Two guide links steer the chest support of a transfer machine. Each link turns on a 12 mm steel pin at either end, and each pin needs a holder in a 4 mm steel plate: four holders per machine, 2,000 a year. I want one part for all four places.

Take the outer flange of the link's bearing as zero and measure away from the link. The pin's head seats at 21 mm. At the column end the plate lies from 15 to 19 mm, and at the chest end from 2 to 6 mm. The link pulls or pushes with up to 1.3 kN, about 4 mm on the other side of zero.

The pin must not turn in its holder, since the bearings in the link are there for that. Head and circlip hold it lengthways. A dealer must be able to take it out with hand tools.

The holder has to fill the 21 mm between bearing flange and pin head. The plate lies 15 mm from one end in the column and 15 mm from the other at the chest, so a plain sleeve, turned end for end, serves both.

It is turned from S355, 24 mm outside with a 12 mm bore, and welded into the plate. A set screw keeps the pin from turning and backs out with a hex key. The 6 mm wall gives its M5 thread a full 6 mm of length.

The screw sits 5.5 mm from the end that stands clear of the plate. That leaves 9.5 mm between its axis and the plate, so the thread can be cut before welding and stay sound. Lead-ins of 0.5 mm at both mouths guide the pin. It has only 0.05 mm of play and welding draws the bore in, so the bore is reamed to 12 mm after welding. Bore and thread are both masked from the paint, which would clog the thread too.

The part in FreeCAD (millimetres):

```python
"""Link boss. z = 0 is the end that stands clear of the plate: at the column it meets the bearing's flange, at the chest the pin's head."""

import FreeCAD as App
import Part
from FreeCAD import Vector

LEAD_IN = 0.5
MAIN_PIN, TILT_PIN, LINK_PIN = 20, 16, 12
BUSHES = {MAIN_PIN: (23, 11.5, 30, 1.5), TILT_PIN: (18, 12, 24, 1), LINK_PIN: (14, 7, 20, 1)}  # seat, length, flange, wall; ISO 3547
LINK_BOSS_D, LINK_GRIP = 24, 28
GRUB_AT = 5.5


def bore(at, along, d, depth):
    """A drill's way, from at."""
    return Part.makeCylinder(d / 2, depth, Vector(*at), Vector(*along))


def ring(outside, inside, length, lead_in):
    """A sleeve from z = 0, with a lead-in at both mouths."""
    r = inside / 2
    sleeve = Part.makeCylinder(outside / 2, length).cut(Part.makeCylinder(r, length))
    mouths = [e for e in sleeve.Edges if type(e.Curve) is Part.Circle and abs(e.Curve.Radius - r) < 1e-6]
    return sleeve.makeChamfer(lead_in, mouths)


LINK_BOSS_L = LINK_GRIP - BUSHES[LINK_PIN][1]

boss = ring(LINK_BOSS_D, LINK_PIN, LINK_BOSS_L, LEAD_IN)
boss = boss.cut(bore((0, 0, GRUB_AT), (1, 0, 0), 5, LINK_BOSS_D))  # a set screw keeps the pin from turning

result = boss
Part.show(result)
```
